A 22 mm round steel bar passes crosswise through a square frame tube and carries a push-up grip at each end. The holes in the frame tube take the weight. This part must stop the bar from turning and sliding, yet let it be taken out for packing, and the bar itself must stay undrilled.

Two M8 weld nuts, 6.5 mm high, sit on the side of the frame tube, 32 mm before and 32 mm behind the bar's axis. Their screws have 16 mm washers. A padded board runs 24 mm above the bar's axis. Allow for a sideways push of 100 N along the bar. The bench is used indoors, by sweating people; yearly need is 30,000.

The part is a flat plate, welded round the bar and screwed to the two nuts. Taking out two screws frees plate and bar together, once the grip on the end away from the plate is pulled off: it is 32 mm across, and the holes in the frame tube are 23 mm. That grip goes back on last.

It is 86 x 34 mm in 2.5 mm S235 steel. Pushed along the bar, it bends between the nuts: 100 × 64 / 4 = 1.6 N·m, on the 11.8 mm of width left beside the bore. That is about 130 MPa. The 34 mm width reaches 17 mm above the axis, so it clears the board.

The 22.2 mm bore leaves only a narrow gap to weld. Between tube and washers there are 13 mm for the bead. The screw holes are 9 mm, which forgives some error in the nuts' places.

At this volume a die pierces and blanks it. Every hole therefore stays more than two thicknesses from an edge, and the corners are rounded to 12 mm. It is tumbled, welded and powder coated.

The part in OpenSCAD (millimetres):

```openscad
// Bar plate. Welded round the bar and screwed to two nuts on the frame tube: the bar neither turns nor slides, and needs no hole.

$fn = 96;

BOLT_HOLE = 9;  // for M8

// on the round bar
PLATE_L = 86;
PLATE_W = 34;
PLATE_T = 2.5;
PLATE_R = 12;
PLATE_BORE = 22.2;
PLATE_PITCH = 64;

module plate() {
    linear_extrude(PLATE_T)
        difference() {
            offset(r = PLATE_R)
                square([PLATE_W - 2 * PLATE_R, PLATE_L - 2 * PLATE_R], center = true);
            circle(d = PLATE_BORE);
            for (y = [-PLATE_PITCH / 2, PLATE_PITCH / 2])
                translate([0, y])
                    circle(d = BOLT_HOLE);
        }
}

plate();
```
